- Tows the supply cable's drag chain beside a rail cart's track. Datum: the cart's upright rear plate, the track's centreline and the rail head.
- Chain end: four M6 screws on a 44 mm square in a level face, 63 mm behind the plate, 910 mm from the centreline, underside 130 mm up. It pulls along the track with up to 500 N.
- The cable is tied to an M10 eye above it, 375 mm up.
- The rear plate is 10 mm thick and ends 750 mm from the centreline. A deck lip overhangs it 432 mm up.
- A track buffer of up to 90 mm diameter meets the plate 620 mm out, 275 mm up, and needs its place free.
- A power inlet, with the box behind it, takes the plate up to 480 mm out.
- 30 a year.

The chain hangs lower and farther out than anything the cart offers, with a buffer in between. So the arm goes over the buffer: a strip 100 high runs outward just under the deck's lip, then a leg 100 wide drops to the chain. The strip's lower edge is 50 above the buffer's centre, which leaves 5 free.

One 10 mm S235 plate does it all. It is laser cut as an L, and the leg's foot is bent back into a shelf with 6.6 holes for the chain.

500 N on the 240 from the outer bolts to the leg bends the strip by 120 N m. Beside the two bolt holes (100 - 22) x 10² / 6 = 1,300 mm³ are left, so that is 92 MPa, and about 130 with the twist from the low shelf. S235 bears it.

Four M10 bolts hold it, so a damaged arm can be changed. The eye's thread is tapped in the plate.

CAD program (FreeCAD, mm):

```python
"""Tow arm. x = 0 is the rear plate's outer face, with the cart on +X, and y = 0 the track's centreline. The rail head is z = 20."""

import FreeCAD as App
import Part
from FreeCAD import Vector

PLATE_T = 10
FLANGE_R = 12
ARM_Y, ARM_Z, ARM_W, ARM_SHELF = (545, 960), (150, 445), 100, 100  # tows the supply's drag chain outside the far rail
ARM_BOLTS = [(y, z) for y in (570, 670) for z in (370, 420)]
CHAIN_SCREWS = 44  # moving end of the drag chain
SIDES = (-1, 1)


def square(pitch):
    return [(x * pitch / 2, y * pitch / 2) for x in SIDES for y in SIDES]


def moved(points, x, y):
    return [(x + a, y + b) for a, b in points]


def fillet(shape, radius, centres):
    """Rounds the edges that have their middles at these points."""
    edges = [e for e in shape.Edges if any((e.CenterOfMass - Vector(*c)).Length < 0.01 for c in centres)]
    return shape.makeFillet(radius, edges)


ANCHOR = (ARM_Y[1] - ARM_W / 2, ARM_Z[1] - ARM_W / 2)

half, (inner, outer), (low, high) = PLATE_T / 2, ARM_Y, ARM_Z
width, middle = outer - inner, (inner + outer) / 2

# The bent sheet
arm = Part.makeBox(ARM_SHELF, width, high - low, Vector(-ARM_SHELF, inner, low))
arm = arm.cut(Part.makeBox(ARM_SHELF, width, high - low, Vector(-ARM_SHELF - PLATE_T, inner, low + PLATE_T)))
arm = fillet(arm, FLANGE_R, [(-PLATE_T, middle, low + PLATE_T)])
arm = fillet(arm, FLANGE_R + PLATE_T, [(0, middle, low)])

# The shelf is only as wide as the arm
arm = arm.cut(Part.makeBox(ARM_SHELF, outer - ARM_W, high - ARM_W, Vector(-ARM_SHELF, 0, 0)))
arm = fillet(arm, 40, [(-half, outer - ARM_W, high - ARM_W)])
arm = fillet(arm, 8, [(-half, y, z) for y, z in ((inner, high), (outer, high), (inner, high - ARM_W))])

holes = [Part.makeCylinder(5.5, ARM_SHELF, Vector(-ARM_SHELF, y, z), Vector(1, 0, 0)) for y, z in ARM_BOLTS]
holes.append(Part.makeCylinder(5, ARM_SHELF, Vector(-ARM_SHELF, *ANCHOR), Vector(1, 0, 0)))  # M10 for the eye that takes the cable's pull
for x, y in moved(square(CHAIN_SCREWS), 15 + CHAIN_SCREWS / 2 - ARM_SHELF, ANCHOR[0]):
    holes.append(Part.makeCylinder(6.6 / 2, PLATE_T, Vector(x, y, low)))
arm = arm.cut(holes)

result = arm
Part.show(result)
```
